Design the point where the balancing chain takes hold of a disperser's sliding head.

The head has an upright carriage plate with two steel webs, each 6.35 mm thick, standing out from its back. Datum is the plate's rear face, midway between the webs. The webs' inner faces are 59.65 mm apart and they run 60.8 mm back, where they meet the guide sleeves.

The chain hangs 24.6 mm behind the datum face and pulls straight up. It ends in an M6 stud that comes down through this part, with a locknut on top. The stud must not tilt, and must come out again when the chain is changed.

The pull is 81 N in normal use. If someone shoves the unlocked head down with 200 N, the counterweight's acceleration raises it to 8.2 × (9.8 + 12) = 180 N. The head is used near open paint and solvent cans. 400 a year.

The chain pulls midway between two webs, so the simplest support is a short plate bridging them. It is S235, 59.65 x 44 x 6.35 mm, laser-cut, welded to the webs at both ends and powder-coated with the carriage, its thread masked.

The width is the gap between the webs, so the plate also spaces them for welding. The M6 thread is 24.6 mm from the front edge, directly under the chain, so the pull doesn't tip the stud. Behind the hole 16 mm of plate remains, and the rear edge stops 17 mm short of the guide sleeves.

The 6.35 mm thickness gives the M6 thread a full diameter of engagement without a separate nut below. Taken as a beam with free ends, the plate sees 180 × 59.65 / 4 = 2.7 N m. Across the hole its section is (44 − 6) × 6.35² / 6 = 255 mm³, so the stress is 10.5 MPa.

CAD program (OpenSCAD, mm):

```openscad
// Shelf. The origin is the middle of its underside, 22 mm behind the carriage plate's rear face; +y runs to the rear and +z up.

$fn = 96;

AXIS_Y = -58;
COLUMN_Y = 151;
PLATE_T = 6.35;
ROD_X = 33;
CHAIN_P = 6.35;
TEETH = 12;
PITCH_R = CHAIN_P / 2 / sin(180 / TEETH);
SPAN_LINKS = 13;
SPAN = SPAN_LINKS * CHAIN_P;
REAR_Y = COLUMN_Y - PITCH_R;
FRONT_Y = REAR_Y - SPAN;
STRAND_Y = FRONT_Y - PITCH_R;
MOTOR_H = 71;
CARRIAGE_Y = AXIS_Y + MOTOR_H;
SHELF_D = 44;
WEB_Y = CARRIAGE_Y + PLATE_T;
SHELF_W = 2 * ROD_X - PLATE_T;
SHELF_TAP = [0, STRAND_Y - WEB_Y - SHELF_D / 2];
width = SHELF_W;
depth = SHELF_D;
thickness = PLATE_T;
holes = [[6, [SHELF_TAP]]];

linear_extrude(thickness)
    difference() {
        square([width, depth], center = true);
        for (hole = holes, place = hole[1])
            translate(place)
                circle(d = hole[0]);
    }
```
